Front cover for a conveyor's starter box, 60 a year. The box measures 300 × 200; measure from its middle, x toward the hinge.

The rim is 16 wide and carries a foam seal. Four bosses with blind M5 threads stand 282 × 182 apart, level with the cover's back. The hinge pins are at x = 155, and their knuckles will be welded to the cover's edge.

It carries four standard 22 mm devices, whose keys must stop them turning: a main switch (48 across in front, 44 × 44 behind), an emergency stop on a 60 mm disc, and start and stop buttons (each 29.5 across in front). The last three are 30 × 40 behind. All reach 50 inward. For x below 15 the box is full almost to the cover; above that there is room, except within 17 of the middle line. The wires arrive from the hinge side and must run between the devices. One M5 press-in stud holds their clip. An M6 earth stud will be welded to the cover's back at (25, 0). Dry hall, hard use by hand.

The full part of the box decides the layout: every device has to sit at x above 15, toward the hinge, which also keeps the wires short. I put main switch and emergency stop on top at (56, 40) and (112, 40), start and stop below at (45, −40) and (80, −40). The 48 mm switch and the 60 mm disc then clear each other by 2, and the nearest block begins at x = 30.

Between the rows a lane 38 high stays free for the wires. The clip's stud hole is at (105, −25), beside the stop button's block.

The cover is flat DC01 sheet, 2 mm, cut by laser to 300 × 200. It needs no folded edge, as the screws pull it onto the four bosses. Each device hole is 22.5 with a 3.2 notch for the key. The four screw holes are 5.5. It is powder coated after the knuckles and an earth stud are welded on.

CAD program (OpenSCAD, mm):

```openscad
// Box lid.

$fn = 96;

BOX_W = 300;
BOX_H = 200;
LID_T = 2;
LID_SCREWS = [282, 182];
LID_CLIP = [105, -25];
SWITCH_AT = [56, 40];
EMERGENCY_AT = [112, 40];
START_AT = [45, -40];
STOP_AT = [80, -40];
DEVICE_HOLE = 22.5;
DEVICE_NOTCH = [3.2, 24.1];
CLEAR_M5 = 5.5;
CLINCH_STUD_D = 5;
CORNER_R = 4;

// The 22 mm cut-out of IEC 60947-5-1, whose notch keeps the device from turning.
module device_hole() {
    circle(d = DEVICE_HOLE);
    translate([-DEVICE_NOTCH[0] / 2, 0])
        square([DEVICE_NOTCH[0], DEVICE_NOTCH[1] - DEVICE_HOLE / 2]);
}

module lid() {
    linear_extrude(LID_T)
        difference() {
            offset(r = CORNER_R)
                square([BOX_W - 2 * CORNER_R, BOX_H - 2 * CORNER_R], center = true);
            for (x = [-1, 1], y = [-1, 1])
                translate([x * LID_SCREWS[0] / 2, y * LID_SCREWS[1] / 2])
                    circle(d = CLEAR_M5);
            for (at = [SWITCH_AT, EMERGENCY_AT, START_AT, STOP_AT])
                translate(at)
                    device_hole();
            translate(LID_CLIP)
                circle(d = CLINCH_STUD_D);
        }
}

lid();
```
